A tote shuttle has a housing at each end. This part is the visible cover of the one that carries the controls. Datum: vehicle middle x = y = 0, rail top z = 0.

- Smooth and orange, with fenders over the wheels. 300 a year. The far end takes the same outline without controls, also 300.
- Wheels: 172 mm diameter, axis at y = 362, z = 86, outer faces at x = ±377. They come off sideways with the cover on.
- A moving arm passes in front. Its top edge reaches y = 261 at z = 248. Below z = 219 the cover must be open behind it.
- Sensors look out at the inner corners, z = 151 to 216. They reach y = 284 in the lower half and y = 290 in the upper.
- Three controls stand in a row across the vehicle, 50 mm apart, in level 22.3 mm holes. They are 45 mm deep; a circuit board inside reaches z = 211.
- A bonded vent panel, x = ±334 and z = 18 to 153, closes the end at y = 517.
- Room: |x| 390, y 600, z 310.

The curved fenders rule out folded sheet, and 600 covers a year do not pay for an injection tool of this size. I vacuum-form ABS, 3 mm on average, and rout the openings. One tool serves both ends, with an insert for the controls.

Every wall leans so that the part leaves the tool: the inner wall by 5°, the end by 2.6°, the sides by nearly 3°. The inner wall's lean also puts it about 11 mm behind the arm's top edge.

The crown slopes down toward the end, so the controls stand on an oval plinth, 176 x 52 mm on top and level at z = 277. Its sides lean by 30°.

The wheel arch has a radius of 89 mm, 3 mm more than the wheel. The sensor notch is stepped, to y = 286 below and 293 above, so it opens no more than each sensor needs. The end window is 11 mm smaller than the panel at sides and top, which leaves a lap for the glue.

The model, in build123d:

```python
"""Control shell."""

import functools
import math
from build123d import *

X, Y, Z = Vector(1, 0, 0), Vector(0, 1, 0), Vector(0, 0, 1)
AXLE_Y = 362
WHEEL_R = 86
SHELL_T, SHELL_HEM, RIM_ROUND, ARCH_R, FLARE = 3, 36, 6, 89, 4.5
SHELL_END, SHELL_INNER, INNER_LEAN, TAB_Z, BROW_Z, TAB_X = 517, 261, 5, (123, 150), 219, 355
END_LEAN, SIDE_DRAFT = 2.6, 0.047  # the end wall leans so that it leaves the mould
SENSOR_NOTCH = (286, 183, 293)  # y below and above that height
TRIM_START, TRIM_R = SHELL_INNER - 12, 4
BONNET = [
    (245, (272, 185, 271, 203, 263, 270, 260, 292, 237, 355, 236, 370, 226)),
    (275, (273, 182, 272, 200, 264, 268, 261, 290, 237, 348, 235, 369, 224)),
    (310, (272, 179, 271, 197, 263, 266, 260, 288, 234, 342, 232, 368, 220)),
    (345, (269, 175, 268, 192, 260, 265, 258, 286, 229, 335, 227, 366, 215)),
    (380, (261, 171, 260, 187, 253, 264, 251, 283, 222, 326, 220, 363, 208)),
    (415, (247, 166, 246, 181, 240, 262, 237, 278, 214, 311, 210, 358, 199)),
    (450, (226, 160, 225, 174, 221, 259, 217, 271, 203, 293, 198, 352, 188)),
    (485, (196, 154, 195, 167, 194, 255, 191, 265, 187, 279, 185, 346, 176)),
    (520, (158, 150, 158, 162, 158, 250, 158, 260, 158, 272, 158, 341, 158)),
]
BLENDS = [(0.08, 0.33), (0.33, 0.12), (0.15, 0.3), (0.4, 0.4), (0.2, 0.25), (0.25, 0.4)]  # share of each side that a corner's blend takes
PLINTH_Y, PLINTH_Z, PLINTH, CONTROL_PITCH = 347, 277, (176, 52), 50
CONTROL_HOLE = 22.3  # panel cut-out to IEC 60947-5-1
PANEL_X = 334
PANEL_Z = (-18, 117)
PANEL_LAP = 11
DOWN = (Align.CENTER, Align.CENTER, Align.MAX)


def aim(x, y, z, way=Z, across=None):
    """A place whose z points along way: out of a hole, or from a screw's tip to its head."""
    return Plane((x, y, z), x_dir=across, z_dir=way).location


def outline(points, mode=Mode.ADD):
    """A polygon, wound so that its face looks up."""
    turn = sum(a[0] * b[1] - a[1] * b[0] for a, b in zip(points, [*points[1:], points[0]]))
    return Polygon(*(points if turn > 0 else points[::-1]), align=None, mode=mode)


def holes(places, d, depth):
    with Locations(*places):
        Cylinder(d / 2, depth, align=DOWN, mode=Mode.SUBTRACT)


def along(rows, y):
    """Each column of rows at y, on a smooth curve through them."""
    k = max(0, min(len(rows) - 2, sum(r[0] <= y for r in rows) - 1))
    a, b, c, d = (rows[max(0, min(len(rows) - 1, k + i))] for i in (-1, 0, 1, 2))
    h = c[0] - b[0]
    t = (y - b[0]) / h
    return [(1 + 2 * t) * (1 - t) ** 2 * q + t * t * (3 - 2 * t) * r + h * t * (1 - t) * ((1 - t) * (r - p) / (c[0] - a[0]) - t * (s - q) / (d[0] - b[0]))
            for p, q, r, s in zip(a[1], b[1], c[1], d[1])]


@functools.cache
def skin_line(y):
    """The shell's outside at y, from the middle of the bonnet to below the hem: points, each with its way along the section."""
    crown, *row = along(BONNET, y)
    side_x, side_z = row[-2:]
    corners = [Vector(0, y, crown), *(Vector(x, y, z) for x, z in zip(row[::2], row[1::2])), Vector(side_x + 22 * SIDE_DRAFT, y, side_z - 22)]
    poles = [corners[0], (corners[0] + corners[1]) / 2]
    for a, b, c, (back, on) in zip(corners, corners[1:], corners[2:], BLENDS):
        poles += [b + (a - b) * back, b, b + (c - b) * on]
    for k in range(12):
        z = side_z - 20 + (SHELL_HEM - side_z) * (k / 11) ** 1.4
        from_arch = math.hypot(y - AXLE_Y, max(z - WHEEL_R, 0)) - ARCH_R
        poles.append(Vector(side_x + SIDE_DRAFT * (side_z - z) + FLARE / (1 + math.exp((from_arch - 10) / 4)), y, z))
    poles = [Vector(-poles[1].X, y, poles[1].Z), *poles, poles[-1] * 2 - poles[-2]]
    return [((a + b * 4 + c) / 6, c - a) for a, b, c in zip(poles, poles[1:], poles[2:])]


def skin_spot(k, y):
    """Point k of the section at y, and the normal there."""
    low = math.floor(y)
    (p, way), (q, _) = skin_line(low)[k], skin_line(low + 1)[k]
    return p + (q - p) * (y - low), way.cross(q - p).normalized()


INNER_WALL = Plane((0, SHELL_INNER, TAB_Z[0]), z_dir=(-Y).rotate(Axis.X, -INNER_LEAN))
END_WALL = Plane((0, SHELL_END, SHELL_HEM), x_dir=-X, z_dir=Y.rotate(Axis.X, END_LEAN))


@functools.cache
def bonnet(wall):
    """The shell as a solid, less wall all round: one loft from end to end, and a rounded rim toward each of its two flat walls."""

    def rim_start(k, flat):
        y = flat.origin.Y
        for _ in range(12):
            p, n = skin_spot(k, y)
            y -= ((p - n * RIM_ROUND - flat.origin).dot(flat.z_dir) + RIM_ROUND) / flat.z_dir.Y
        return y

    def section(spots, toward=Z, turn=0):
        half = [p - n * RIM_ROUND + (n * (1 - turn) + toward * turn).normalized() * (RIM_ROUND - wall) for p, n in spots]
        points = [Vector(-p.X, p.Y, p.Z) for p in half[:0:-1]] + half
        return Wire([Edge.make_spline(points, parameters=list(range(len(points)))), Edge.make_line(points[-1], points[0])])

    spans = [(rim_start(k, INNER_WALL), rim_start(k, END_WALL)) for k in range(len(skin_line(AXLE_Y)))]
    rows = [[skin_spot(k, a + (b - a) * i / 20) for k, (a, b) in enumerate(spans)] for i in range(21)]
    faces = Shell.make_loft([section(row) for row in rows]).faces()
    for row, flat in ((rows[0], INNER_WALL), (rows[-1], END_WALL)):
        rim = [section(row, flat.z_dir, turn) for turn in (0, 0.28, 0.5, 0.72, 1)]
        faces += [*Shell.make_loft(rim).faces(), Face(rim[-1])]
    return Solid(Shell(faces))


def plinth(wall):
    """The oval plinth that carries the controls, less wall all round."""
    draft, high = math.radians(30), 24
    grow = 2 * (high * math.tan(draft) - wall / math.cos(draft))
    with BuildPart() as body:
        with BuildSketch(Plane.XY.offset(PLINTH_Z - high)):
            with Locations((0, PLINTH_Y)):
                SlotOverall(PLINTH[0] + grow, PLINTH[1] + grow)
        extrude(amount=high - wall, taper=math.degrees(draft))
        fillet(body.edges().group_by(Axis.Z)[-1], RIM_ROUND - wall)
    return body.part


def sensor_notch():
    low_y, step_z, high_y = SENSOR_NOTCH
    with BuildSketch() as notch:
        outline([(TRIM_START, TAB_Z[1]), (low_y, TAB_Z[1]), (low_y, step_z - 4), (high_y, step_z + 4), (high_y, BROW_Z), (TRIM_START, BROW_Z)])
        fillet(notch.vertices().filter_by(lambda v: v.X > TRIM_START + 1), TRIM_R)
    return notch.sketch


def end_window():  # behind the end panel, in x and z
    top = SHELL_HEM + PANEL_Z[1] - PANEL_LAP
    with BuildSketch() as window:
        RectangleRounded(2 * (PANEL_X - PANEL_LAP), 2 * top, TRIM_R)
    return window.sketch


def side_trim():
    """What is trimmed from each side wall, in y and z: wheel arch, and the notch for the rack sensors."""
    with BuildSketch() as trim:
        with Locations((AXLE_Y, WHEEL_R)):
            Circle(ARCH_R)
        outline([(TRIM_START, 0), (AXLE_Y, 0), (AXLE_Y, TAB_Z[0]), (TRIM_START, TAB_Z[0])])
        add(sensor_notch())
    return trim.sketch


@functools.cache
def make_drive_shell():
    with BuildPart() as shell:
        add(bonnet(0))
        split(bisect_by=Plane.XY.offset(SHELL_HEM))
        add(bonnet(SHELL_T), mode=Mode.SUBTRACT)
        extrude(Plane.YZ * side_trim(), amount=400, both=True, mode=Mode.SUBTRACT)
        with Locations((0, SHELL_INNER, 0)):  # the inner wall is open behind the arm
            Box(2 * TAB_X, 30, 2 * BROW_Z, mode=Mode.SUBTRACT)
        extrude(Plane.XZ.offset(-SHELL_END) * end_window(), amount=15, both=True, mode=Mode.SUBTRACT)
    return shell.part


with BuildPart() as shell:
    add(make_drive_shell())
    add(plinth(0) - bonnet(SHELL_T / 2))
    add(plinth(SHELL_T), mode=Mode.SUBTRACT)
    holes([aim(k * CONTROL_PITCH, PLINTH_Y, PLINTH_Z) for k in (-1, 0, 1)], CONTROL_HOLE, 2 * SHELL_T)

result = shell.part
```
